Please design the rear half of an oil-filled gearbox in which one central gear drives three others. A separate front cover carries the three output shafts and the central shaft's front bearing. It will copy your outline and screw pattern, and must sit true to this half.

Datum: the main axis at the back face, forward positive, y up.
- Behind: a housing with a spigot of 55.97 mm that reaches 5 mm in, and four blind M6 threads on an 84 mm circle at 45°. A 0.5 mm gasket seals this joint too.
- Central gear: 114.8 mm across, from 12 to 27 mm.
- Outer gears: 72.9 mm across, 90.8 mm from the axis at 30°, 150° and 270°, from 10.5 to 28.5 mm. Their shafts end at 7.5 mm.
- Cover: its joint face is at 30.5 mm, with a 0.5 mm gasket.

The reaction torque is 41 N m. The oil must be changeable with the gearbox in place. Quantity: 50 a year.

At 50 a year I mill this from 6061 plate rather than pay for a casting pattern. Joint, gear room, spigot bore and dowel holes come from one set-up, which keeps the gear centres true.

The outline is a rounded hexagon, 253 mm across its flats. Three corners hold the outer gears, with 5.6 mm between their tips and the 6 mm wall. Two of the spare corners take the dowels, 227 mm apart, so that the cover's bearings are placed accurately.

The floor is 5 mm thick, flush with the spigot's end, and clears the shaft ends by 2.5 mm. The four M6 screws share 41 / 0.042 = 980 N, which is little for them.

Six blind M6 threads, 13 mm deep, stand in bosses of 8 mm radius at the middle of each flat. The bosses blend into the wall with 8 mm radii that a cutter can follow. The drain hole is in the back, 124 mm below the axis, near the lowest point.

The model, in build123d:

```python
"""Splitter case. z runs forward along the main axis and y is up; the back face is at z = 72."""

import math
from build123d import *

def sin(degrees):
    return math.sin(math.radians(degrees))


def cos(degrees):
    return math.cos(math.radians(degrees))


def tan(degrees):
    return math.tan(math.radians(degrees))


def circle_of(across, count, start=0, centre=(0, 0)):
    """Evenly spaced points on a pitch circle."""
    return [(centre[0] + across / 2 * cos(start + k * 360 / count), centre[1] + across / 2 * sin(start + k * 360 / count)) for k in range(count)]


CLEAR = {3: 3.4, 4: 4.5, 5: 5.5, 6: 6.6, 8: 9, 10: 11}  # clearance holes by thread
TIGHT = 0.02
COARSE = {4: 0.7, 5: 0.8, 6: 1, 8: 1.25, 10: 1.5, 16: 2}  # pitches by thread
DOWEL = (5, 16)
DOWEL_DRILL = 4.8
DOWEL_PRESSED = 9
EAR_BLEND = 8
SPLIT_MODULE, MAIN_TEETH, OUTPUT_TEETH, HELIX = 1.5, 72, 45, 15  # the gears are of quenched and tempered steel, not case-hardened, so that they run true at 21 m/s; the flanks bear 265 MPa at full power
SPLIT_CENTRES = SPLIT_MODULE * (MAIN_TEETH + OUTPUT_TEETH) / 2 / cos(HELIX)
CASE_CORNER, CASE_WALL = 48, 6
CASE_BACK = 72
CASE_FLOOR = 77
CASE_SPLIT = 102
CASE_BOSS_R = 8
CASE_APOTHEM = SPLIT_CENTRES * cos(30) + CASE_CORNER
CASE_SCREWS = circle_of(2 * (CASE_APOTHEM - CASE_BOSS_R), 6)
CASE_DOWELS = [circle_of(2 * (SPLIT_CENTRES + CASE_CORNER - CASE_BOSS_R), 1, angle)[0] for angle in (210, 330)]
DRAIN = (0, -124)  # in the case's back
BELL_SPIGOT = 56
BELL_SCREWS = circle_of(84, 4, 45)
CASE_TAP = 13


def half_section(outside, inside=None):
    """The section of a round piece from its outside and inside (radius, z) lines."""
    inside = inside or [(0, z) for r, z in (outside[0], outside[-1]) if r]
    with BuildSketch(Plane.XZ) as section:
        Polygon(*outside, *reversed(inside), align=None)
    return section.sketch


def belt_round(lobes, z=0, inset=0):
    """The outline drawn tight round circles (x, y, radius), which are listed anticlockwise."""
    lobes = [(Vector(x, y), r - inset) for x, y, r in lobes]
    normals = []
    for (a, ra), (b, rb) in zip(lobes, lobes[1:] + lobes[:1]):
        normals.append((b - a).normalized().rotate(Axis.Z, -math.degrees(math.acos((ra - rb) / (b - a).length))))
    with BuildSketch(Plane.XY.offset(z)) as outline:
        with BuildLine():
            for k, (centre, r) in enumerate(lobes):
                following, next_r = lobes[(k + 1) % len(lobes)]
                TangentArc(centre + normals[k - 1] * r, centre + normals[k] * r, tangent=normals[k - 1].rotate(Axis.Z, 90))
                Line(centre + normals[k] * r, following + normals[k] * next_r)
        make_face()
    return outline.sketch


def bores(points, d, start, end, mode=Mode.SUBTRACT):
    """Round holes (or bosses) along z."""
    with Locations(*[(x, y, (start + end) / 2) for x, y in points]):
        Cylinder(d / 2, abs(end - start), mode=mode)


def stepped_bore(at, line):
    """A bore of that (radius, z) line."""
    revolve(half_section(line).moved(Pos(*at)), Axis((*at, 0), (0, 0, 1)), mode=Mode.SUBTRACT)


def blind_holes(points, d, drill, face, depth, beyond):
    """Holes of d, whose drill goes beyond their depth and ends in its point."""
    way, end = math.copysign(1, depth), face + depth
    for at in points:
        stepped_bore(at, [(d / 2, face), (d / 2, end), (drill / 2, end), (drill / 2, end + beyond * way), (0, end + (beyond + drill / 2 * tan(20)) * way)])


def tapped_blind(points, d, face, depth):
    """Blind tapped holes from a face at z, depth along z; the tap drill goes two pitches further."""
    blind_holes(points, d, d - COARSE[d], face, depth, 2 * COARSE[d])


def dowel_holes(points, d, face, depth):
    blind_holes(points, d, DOWEL_DRILL, face, depth, 1)


def case_outline(z, inset=0):
    return belt_round([(x, y, CASE_CORNER) for x, y in circle_of(2 * SPLIT_CENTRES, 6, 30)], z, inset)


def case_room(z):
    """The splitter's gear room, between the bosses of its screws and dowels."""
    with BuildSketch(Plane.XY.offset(z)) as room:
        add(case_outline(0, CASE_WALL))
        with Locations(*CASE_SCREWS, *CASE_DOWELS):
            Circle(CASE_BOSS_R, mode=Mode.SUBTRACT)
        fillet([v for v in room.vertices() if any(math.dist((v.X, v.Y), boss) < CASE_BOSS_R + 0.01 for boss in CASE_SCREWS + CASE_DOWELS)], EAR_BLEND)
    return room.sketch


with BuildPart() as case:
    extrude(case_outline(CASE_BACK), amount=CASE_SPLIT - CASE_BACK)
    extrude(case_room(CASE_FLOOR), amount=CASE_SPLIT - CASE_FLOOR, mode=Mode.SUBTRACT)
    bores([(0, 0)], BELL_SPIGOT, CASE_BACK, CASE_FLOOR)
    bores(BELL_SCREWS, CLEAR[6], CASE_BACK, CASE_FLOOR)
    bores([DRAIN], 10, CASE_BACK, CASE_FLOOR)
    tapped_blind(CASE_SCREWS, 6, CASE_SPLIT, -CASE_TAP)
    dowel_holes(CASE_DOWELS, DOWEL[0] - TIGHT, CASE_SPLIT, -DOWEL_PRESSED)

result = case.part
```
